Two a year are needed of a cover for the far arm of a robot's forearm fork, which must also hold the cables that cross the elbow there. From the elbow axis the fork arm runs 11 mm back and 45.5 mm forward; it is 21 mm high and 5 mm thick. On its outer face sit two M4 button heads on 12 mm washers, at 0 and 40 mm, rising to 3.2 mm, and there is an M3 thread at 24 mm. A clamp screw's head stands 2.5 mm out of the arm's edge, 7.5 mm behind the axis. The upper arm passes 0.5 mm inside the fork arm's inner face, and the robot's column 9.5 mm outside its outer face. One 3.5 mm cable, with a 2 mm cable on each side, crosses on the elbow axis and leaves at 50° above the line to the wrist. The cables pull with a few newtons.

The column decides the height. The top is flat, 3.5 mm above the fork arm's face, and the cable comb adds 3.6 mm. At 7.1 mm the whole stays inside the 9.5 mm.

The M4 heads rise to 3.2 mm, so they sit in 8.4 mm openings in the top wall. One countersunk M3 screw holds the cover through a 10 mm boss that stands on the arm.

The comb lies 12 mm from the elbow axis, so as the elbow bends it carries the cables round a circle of only 12 mm radius, for which they need slack on the upper arm's side. Each seat is 0.3 mm narrower than its cable, 3.2 and 1.7 mm, with a mouth of 80% of that, 2.6 and 1.4 mm, so cables snap in without ties. A seat of the cable's own width does not squeeze it, and a pull of a few newtons along the cable slides it through. The 0.3 mm squeezes the thick cable by 9% and the thin ones by 15%. With rubber sheaths of about 5 MPa, that presses 0.43 and 0.75 MPa on 28 and 15 mm² of seat, and at a friction of 0.5 each cable holds against about 6 N.

The outline is 37 mm high round the elbow, which makes room for the clamp screw's head, and tapers to 27 mm. The rim ends level with the arm's inner face, clear of the upper arm. Snap seats and a hollow body in one piece suit PA12 powder printing, which needs no tool.

CAD program (CadQuery, mm):

```python
"""Flat fork cover. The far cover; its comb grips the wrist's three cables just past the elbow's axis.

X runs from the elbow axis toward the wrist, Y outward, with the fork arm's faces at 25.5 and 30.5, and Z down: the comb, at negative Z, is above the elbow axis on the robot.
"""

import math
import cadquery as cq

SCREW_CLEARANCE = 3.4  # ISO 273
SCREW_HEAD = 2.24 * 3
CLAMP_COUNTERBORE = 8
FORK_GAP, FORK_ARM, FORK_HOLLOW, FORK_TOP = 25.5, 5, 31.7, 39
FORK_END = 40
FORK_OUTLINE = ((-1, 0, 18.5), (FORK_END, 0, 13.5))
FORK_CROWN = ((2, 0, 11), (46, 0, 7))  # the sides curve in toward this outline, but the flat top cuts them off first
COVER_SCREW_X = 24
FLAT_COVER_TOP = 34  # the far cover is flat, so that the cables that cross it pass the column
HAND_CABLE, WRIST_LEAD, COMB_LENGTH, COMB_PITCH, COMB_FLOOR = 3.5, 2, 4, 3.8, 0.1
COMB_GRIP = 0.3  # each seat is this much narrower than its cable, so that it squeezes it
COMB_SEAT, COMB_LANES = COMB_FLOOR + HAND_CABLE / 2, ((0, HAND_CABLE), (COMB_PITCH, WRIST_LEAD), (-COMB_PITCH, WRIST_LEAD))  # the 3.5 mm cable, and a 2 mm cable on each side
COMB_FOOT, COMB_RADIUS, COMB_ANGLE = 2, 12, 40


def across(y):
    """A workplane at height y, with X and Z as its axes; negative extrusions go outward."""
    return cq.Workplane("XZ", origin=(0, y, 0))


def belt(y, circles, inset=0):
    """The outline at height y round two circles (x, z, radius) on the X axis."""
    (xa, _, ra), (xb, _, rb) = circles
    c = (ra - rb) / (xb - xa)
    s = math.sqrt(1 - c * c)
    ra, rb = ra - inset, rb - inset
    return (
        across(y)
        .moveTo(xa + ra * c, ra * s)
        .threePointArc((xa - ra, 0), (xa + ra * c, -ra * s))
        .lineTo(xb + rb * c, -rb * s)
        .threePointArc((xb + rb, 0), (xb + rb * c, rb * s))
        .close()
    )


def blend(first, second, share):
    return [tuple(a + (b - a) * share for a, b in zip(p, q)) for p, q in zip(first, second)]


def crowned(base, top, start, shoulder, end):
    """A raised cover along y: upright to its shoulder, then curving in to the top outline."""
    rows = [(start, 0), (shoulder, 0.02), (shoulder + 0.45 * (end - shoulder), 0.2), (shoulder + 0.8 * (end - shoulder), 0.55), (end, 0.9)]
    return cq.Workplane(obj=cq.Solid.makeLoft([belt(y, blend(base, top, share)).val() for y, share in rows]))


def fork_cover_body():
    """Hollow for the fork's arm, its washers and the head of its clamp screw."""
    hollow = belt(FORK_GAP, FORK_OUTLINE, inset=1.7).extrude(FORK_GAP - FORK_HOLLOW)
    boss_start = FORK_GAP + FORK_ARM
    boss = across(boss_start).moveTo(COVER_SCREW_X, 0).circle(5).extrude(boss_start - (FLAT_COVER_TOP - 1))
    return crowned(FORK_OUTLINE, FORK_CROWN, FORK_GAP, 31, FORK_TOP).cut(hollow).union(boss)


def cable_comb():
    """Snap seats that grip cables side by side."""
    top = COMB_FLOOR + HAND_CABLE
    comb = (
        cq.Workplane("XY", origin=(0, FLAT_COVER_TOP, -COMB_RADIUS))
        .moveTo(0, (top - COMB_FOOT) / 2)
        .box(2 * (COMB_PITCH + 2.8), top + COMB_FOOT, COMB_LENGTH)
        .edges("|Z and >Y")
        .fillet(0.5)
    )
    for x, diameter in COMB_LANES:
        width = diameter - COMB_GRIP
        comb = comb.moveTo(x, COMB_SEAT).circle(width / 2).cutBlind(COMB_LENGTH, both=True)
        comb = comb.moveTo(x, (COMB_SEAT + top) / 2).rect(0.8 * width, top - COMB_SEAT).cutBlind(COMB_LENGTH, both=True)
    return comb.rotate((0, 0, 0), (0, 1, 0), -COMB_ANGLE)


crown = across(FLAT_COVER_TOP).moveTo(20, 0).rect(100, 60).extrude(FLAT_COVER_TOP - FORK_TOP)
clamp_holes = (
    across(FORK_GAP + FORK_ARM + 1)
    .pushPoints([(0, 0), (FORK_END, 0)])
    .circle((CLAMP_COUNTERBORE + 0.4) / 2)
    .extrude(-3)
)

cover = (
    fork_cover_body()
    .cut(crown)
    .cut(clamp_holes)
    .copyWorkplane(cq.Workplane("ZX", origin=(0, FLAT_COVER_TOP, 0)))
    .pushPoints([(0, COVER_SCREW_X)])
    .cskHole(SCREW_CLEARANCE, SCREW_HEAD, 90, depth=4)
    .union(cable_comb())
)

result = cover
```
